The sample vessel for a hand centrifuge holds 15 ml and gathers sediment at its lower end. It is the only thing that touches the sample, and users want to see the layers.

Heights are from its tip. The holder's bore is 17.3 mm at its narrowest down to 28 mm, then closes to 15.8 mm at 22 mm. A rubber cup supports the lowest 3 mm and is made for a round tip of 3.5 mm radius. Overall length is 120 mm, to match standard tubes. The top stays open, with no cap.

It spins level at 3,000 rpm with its tip 147 mm from the axis, filled with liquid of up to 1.2 g/ml. Between uses it is washed and autoclaved at 121 °C. Plan for 20,000 a year.

Clear walls, clean contact and repeated steam point to borosilicate glass 3.3. I start from 17 mm tubing with a 1 mm wall, draw the cone and close it in the flame, then anneal.

The cone is 34 mm long and ends in the 3.5 mm round tip that the cup expects. At 22 mm up it is about 13 mm across, clear of the holder's 15.8 mm. To the rim the tube holds 17.8 ml, so 15 ml stands about 16 mm below it.

Spinning presses the liquid outward. Where the cone begins, the pressure is about 0.65 MPa, and the hoop stress is 0.65 × 7.5 / 1 = 4.9 MPa, which is low enough for annealed glass without deep scratches. The wall stays near 1 mm down the cone, and the inside of the tip is round too, so there is no sharp corner to start a crack. The rim is fire-polished to a full round.

CAD program (CadQuery, mm):

```python
"""Tube. Conical glass tube with a fire-polished rim; the origin is its tip."""

import cadquery as cq
from math import acos, atan2, cos, hypot, radians, sin

TUBE_D = 17
TUBE_WALL = 1
TUBE_LENGTH = 120  # as the standard 15 ml tube
TUBE_CONE = 34
TUBE_TIP_R = 3.5


def tip_points(tip_r, top_r, top_z, base=0):
    """A round tip and the cone that is tangent to it: the pole, a point on the arc, the tangent point, the cone's top."""
    centre = base + tip_r
    slope = atan2(top_z - centre, top_r) - acos(tip_r / hypot(top_r, top_z - centre))
    arc = [(tip_r * cos(a), centre + tip_r * sin(a)) for a in ((slope - radians(90)) / 2, slope)]
    return [(0, base), *arc, (top_r, top_z)]


TUBE_TIP = tip_points(TUBE_TIP_R, TUBE_D / 2, TUBE_CONE)
TUBE_ROOM = tip_points(TUBE_TIP_R - TUBE_WALL, TUBE_D / 2 - TUBE_WALL, TUBE_CONE, TUBE_WALL)

rim_z = TUBE_LENGTH - TUBE_WALL / 2
outer, inner = (TUBE_D / 2, rim_z), (TUBE_D / 2 - TUBE_WALL, rim_z)
tube = (
    cq.Workplane("XZ")
    .moveTo(*TUBE_TIP[0])
    .threePointArc(TUBE_TIP[1], TUBE_TIP[2])
    .lineTo(*TUBE_TIP[3])
    .lineTo(*outer)
    .threePointArc(((TUBE_D - TUBE_WALL) / 2, TUBE_LENGTH), inner)
    .lineTo(*TUBE_ROOM[3])
    .lineTo(*TUBE_ROOM[2])
    .threePointArc(TUBE_ROOM[1], TUBE_ROOM[0])
    .close()
    .revolve(360, (0, 0, 0), (0, 1, 0))
)

result = tube
```
